Design the body at the root of a powered prosthetic thumb. It turns on the joint, houses the worm drive, and carries the thumb's outer shell. 200 a year.
- Datum: joint axis (z); x to the tip, y toward the motor.
- Joint: 3.97 mm shaft, 12.4 long, in two bushes 5.5 x 1.9; a fixed bracket 8.4 wide between them holds a gear 4 wide, 9.95 radius. Travel 74 degrees; a horn on the bracket stops the closing thumb at a flat, y = 4.4.
- Drive axis: y = 12.6. Nose bush 4.5 across, x -6.5 to -4.25; worm 8.4 across; thrust bearing 9 across, x 5.7 to 9.7; gland M10 x 0.75 with 10.18 pilot and flange against x = 15.9; motor 12 across, x 17.9 to 47.9.
- The motor must carry no bending and must not unscrew.
- Shell: 18 outside, 15.7 bore, from x = 10.5 to 45.6; M1.6 screws at x = 20, 25, 37.5, 42.5, in one line 72 degrees from +y toward -z.
- Two 1.3 mm motor leads, from tags 80 degrees apart, return past the joint, through the root in sleeves 2 mm across.
- Load: 1.25 N m with 139 N of worm thrust in use; 3.1 N m with 347 N in an overload.

Joint and drive axis have to stay 12.6 mm apart under load, so both are cut in one piece of 7075, milled all over.

The root is a dome 18 mm across with two 1.9 mm lugs, 8.6 mm apart, which pass the bracket with 0.1 mm each side. A pocket 5.2 mm wide lets the gear reach the worm with 0.6 mm beside each face. The drive's bore steps down toward the dome, so every piece goes in from the tip's end.

From the dome a tube, 15.6 mm outside, runs 34 mm forward and surrounds the motor with a 12.2 mm bore. The shell slides on and is screwed to it, so a force on the thumb passes through the tube while the motor has 0.1 mm of air round it. An M2 set screw at x = 22 locks the motor against unscrewing.

Two grooves along the tube and two holes through the dome lead the wires back, 40 degrees either side of the face toward the joint. A plugged hole in the back lets grease in.

The part in build123d (millimetres):

```python
"""Thumb base. Its tube carries the shell over its whole length, so that the motor inside carries nothing."""

import math
from build123d import *

LEAD_IN = 0.3
CORNER_R = 1.55  # left by a 3 mm end mill
MODULE = 0.6
TEETH = 30
WORM_PITCH_D = 7.2
WHEEL_R = MODULE * TEETH / 2
CENTRES = WHEEL_R + WORM_PITCH_D / 2
WORM_ROOM_D, WORM_ROOM_END = 8.8, 4.25
NOSE_BUSH_D = 4.5
THRUST_ROOM_END = -5.2
GLAND_THREAD = 10
GLAND_PITCH = 0.75
GLAND_SEAT = -15.9
PILOT_D = 10.2
PILOT_DEPTH = 2.2
GLAND_TAPPED_TO = -8.5
MOTOR_D = 12
TAG_ANGLE = 40
BUSH_D = 5.5
THUMB_D, THUMB_SEAM = 18, 10.5
THUMB_SCREWS = (20, 25, 37.5, 42.5)
THUMB_SCREW_ANGLE = 72
GREASE_X = 8
GREASE_SINK = 2.8
THUMB_SCREW = (1.6, 2.5, 3)
THUMB_BORE = 15.7
THUMB_NOSE_END = 7.6
CARRIER_D, CARRIER_BORE, CARRIER_END = THUMB_BORE - 0.1, MOTOR_D + 0.2, 44.4  # the base's tube round the motor
MOTOR_LOCK_X = 22  # a set screw on the gearhead holds the motor with its tags at the leads' grooves, and takes its torque
THUMB_LUG_R, THUMB_LUG_GAP, THUMB_LUG_W, THUMB_GAP_FLOOR = 4.2, 8.6, 12.4, 4.4
WHEEL_GAP, WHEEL_GAP_HALF, WHEEL_GAP_FLOOR, WHEEL_WAY_FLOOR, WHEEL_WAY_END = 5.2, 8, 9.5, 7.2, 10
LEAD_HOLE_D, LEAD_R, LEAD_WAY_D, LEAD_WAY_R, LEAD_WAY_FROM = 2.05, 7.2, 2, 7.5, 12.6


def polar(radius, angle, centre=(0, 0)):
    return centre[0] + radius * math.cos(math.radians(angle)), centre[1] + radius * math.sin(math.radians(angle))


def plan(y):
    """A plane across y whose sketch axes are x and z; it extrudes toward -y, the joint's side."""
    return Plane((0, y, 0), x_dir=(1, 0, 0), z_dir=(0, -1, 0))


def span(u0, u1, v0, v1, radius=0):
    with BuildSketch(mode=Mode.PRIVATE) as sketch:
        with Locations(((u0 + u1) / 2, (v0 + v1) / 2)):
            if radius:
                RectangleRounded(abs(u1 - u0), abs(v1 - v0), radius)
            else:
                Rectangle(abs(u1 - u0), abs(v1 - v0))
    return sketch.sketch


def outline(corners):
    """A polygon from (u, v) or (u, v, corner radius)."""
    points = [c[:2] for c in corners]
    if sum(a[0] * b[1] - a[1] * b[0] for a, b in zip(points, points[1:] + points[:1])) < 0:
        points.reverse()
    with BuildSketch(mode=Mode.PRIVATE) as sketch:
        Polygon(*points, align=None)
        for corner in corners:
            if len(corner) > 2:
                fillet(sketch.vertices().sort_by_distance((*corner[:2], 0))[0], corner[2])
    return sketch.sketch


def tangent(point, centre, radius, side):
    """Where a line from point touches a circle; side 1 is anticlockwise of the point, seen from the centre."""
    du, dv = point[0] - centre[0], point[1] - centre[1]
    return polar(radius, math.degrees(math.atan2(dv, du) + side * math.acos(radius / math.hypot(du, dv))), centre)


def turned(profile, mode=Mode.ADD, y=0, z=0):
    """Revolves (x, diameter) corners about a line along x."""
    section = Pos(0, y, z) * outline([(x, d / 2) for x, d in profile])
    revolve(section, Axis((0, y, z), (1, 0, 0)), mode=mode)


def hole(at, way, d, depth, sink=0, mode=Mode.SUBTRACT):
    """A round hole from at along way, with a 90 degree countersink of that diameter."""
    plane = Plane(at, z_dir=way)
    add(Solid.make_cylinder(d / 2, depth, plane), mode=mode)
    if sink:
        add(Solid.make_cone(sink / 2, d / 2, (sink - d) / 2, plane), mode=mode)


def pin_bore(at, d, width):
    """Along z through a part of that width, with a lead-in on both faces."""
    for s in (-1, 1):
        hole((*at, s * width / 2), (0, 0, -s), d, width, d + 2 * LEAD_IN)


def drive_bore(end):
    """The stepped bore for gland, thrust bearing and worm, from the gland's seat toward +x. The drive's x runs against the part's, so the part takes it with x reversed."""
    core, step = GLAND_THREAD - GLAND_PITCH, GLAND_SEAT + PILOT_DEPTH
    return [(GLAND_SEAT, 0), (GLAND_SEAT, PILOT_D), (step, PILOT_D), (step, GLAND_THREAD), (GLAND_TAPPED_TO, GLAND_THREAD), (GLAND_TAPPED_TO, core), (THRUST_ROOM_END, core),
            (THRUST_ROOM_END, WORM_ROOM_D), (WORM_ROOM_END, WORM_ROOM_D), (WORM_ROOM_END, NOSE_BUSH_D), (end, NOSE_BUSH_D), (end, 0)]


def lead_spots(radius=LEAD_R):
    return [polar(radius, 180 + s * TAG_ANGLE, (CENTRES, 0)) for s in (-1, 1)]


def thumb_screw_way():
    return Vector(0, *polar(1, -THUMB_SCREW_ANGLE))


r = THUMB_D / 2
with BuildPart() as base:
    with BuildSketch(Plane.XY.shift_origin((0, CENTRES, 0))):
        add(outline([(0, 0), (-GLAND_SEAT, 0), (-GLAND_SEAT, CARRIER_BORE / 2), (CARRIER_END, CARRIER_BORE / 2), (CARRIER_END, CARRIER_D / 2), (THUMB_SEAM, CARRIER_D / 2),
                     (THUMB_SEAM, r - 0.2), (THUMB_SEAM - 0.2, r), (0, r)]))
        Circle(r)
        split(bisect_by=Plane.XZ, keep=Keep.BOTTOM)
    revolve(axis=Axis((0, CENTRES, 0), (1, 0, 0)))
    with BuildSketch():  # lugs
        front, rear = (THUMB_SEAM - 1, 7), (-4.6, 9)
        add(outline([(0, 0), tangent(front, (0, 0), THUMB_LUG_R, -1), front, (front[0], rear[1]), rear, tangent(rear, (0, 0), THUMB_LUG_R, 1)]))
        Circle(THUMB_LUG_R)
    extrude(amount=THUMB_LUG_W / 2, both=True)
    with BuildSketch(plan(THUMB_GAP_FLOOR)):
        add(span(-THUMB_D, THUMB_D, -THUMB_LUG_GAP / 2, THUMB_LUG_GAP / 2))
    extrude(amount=THUMB_D, mode=Mode.SUBTRACT)
    with BuildSketch(plan(WHEEL_GAP_FLOOR)):
        add(span(-WHEEL_GAP_HALF, WHEEL_GAP_HALF, -WHEEL_GAP / 2, WHEEL_GAP / 2, CORNER_R))
    extrude(amount=THUMB_D, mode=Mode.SUBTRACT)
    with BuildSketch(plan(WHEEL_WAY_FLOOR)):
        add(span(-THUMB_D, WHEEL_WAY_END, -WHEEL_GAP / 2, WHEEL_GAP / 2, CORNER_R))
    extrude(amount=THUMB_D, mode=Mode.SUBTRACT)
    turned([(-x, d) for x, d in drive_bore(THUMB_NOSE_END)], Mode.SUBTRACT, y=CENTRES)
    pin_bore((0, 0), BUSH_D, THUMB_LUG_W)
    for spot in lead_spots():
        hole((LEAD_WAY_FROM, *spot), (-1, 0, 0), LEAD_HOLE_D, LEAD_WAY_FROM + r)
    for y, z in lead_spots(LEAD_WAY_R):  # grooves that take the leads along the tube
        with BuildPart(mode=Mode.SUBTRACT) as groove:
            with Locations((LEAD_WAY_FROM - LEAD_WAY_D / 2, y + LEAD_WAY_D / 2, z)):
                Box(CARRIER_END, r, LEAD_WAY_D, align=(Align.MIN, Align.MAX, Align.CENTER))
            fillet(groove.edges(), LEAD_WAY_D / 2 - 0.02)
    for x in THUMB_SCREWS:
        hole(Vector(x, CENTRES, 0) + thumb_screw_way() * r, -thumb_screw_way(), THUMB_SCREW[0], r)
    hole((GREASE_X, CENTRES + r, 0), (0, -1, 0), 2, r, GREASE_SINK)
    hole((MOTOR_LOCK_X, CENTRES, r), (0, 0, -1), 2, r)

result = base.part
```
